At the end of a dump, the underside of a hopper's chute lands on two rubber blocks. Design the plate that meets each block.

Distances are ahead of the hinge axis, with the chute level.
- A floor beam, a tube 100 mm wide with 8 mm corner radii, lies from 136 to 236 mm. Its underside is flat from 144 to 228 mm.
- Two ribs stand either side, 229 mm clear apart, and reach below the beam.
- The block's face, about 180 x 70 mm, meets the chute from 100 to 170 mm. The block's seat will be set to suit your thickness.

Each block pushes with 50 kN in a hard dump, which must not bend the plate, and with 115 kN in the rare worst case. The chute lives outdoors. Two per hopper, 1,200 a year.

The beam alone would catch only the lower half of the rubber face, so the plate has to extend it toward the hinge. I make it 132 mm long: flush with the beam's front edge and 32 mm beyond its rear edge. It then covers the face from 104 mm onward.

The beam's rounded corner leaves the plate unsupported for 40 mm, from 104 to 144 mm, and about 60% of the 50 kN falls there. Taken as a cantilever, 30 kN x 20 mm / 2,443 mm³ = 246 MPa, so 8 mm of S355 is enough, and welds to the ribs at both ends help further. At 115 kN the same sum gives about 565 MPa, well past yield, so the overhang may stay bent.

The plate is a plain laser-cut rectangle, 229 mm wide to fill the gap between the ribs, welded to them and to the beam. It is powder-coated with the chute.

CAD program (FreeCAD, mm):

```python
"""Striker. Lies under the floor beam from rib to rib, and lands on a bumper at full tip.
y = 0 is its front edge, 236 mm ahead of the hinge axis, and y runs toward the hinge; z = 0 is the face that meets the bumper."""

import FreeCAD as App
import Part
from FreeCAD import Vector

MEMBER_T = 6.35
POCKET_W = 200
RIB_T = MEMBER_T
WASHER_T = 4
RECEIVER_T = 10
RIB_GAP = WASHER_T + 0.5  # room at each rib for a hinge washer, with 0.5 mm of play
RIB_SPAN = POCKET_W + 2 * (RECEIVER_T + RIB_GAP) + RIB_T
STRIKER_W, STRIKER_T = 132, 8

length = RIB_SPAN - RIB_T
striker = Part.makeBox(length, STRIKER_W, STRIKER_T, Vector(-length / 2, 0, 0))

result = striker
Part.show(result)
```
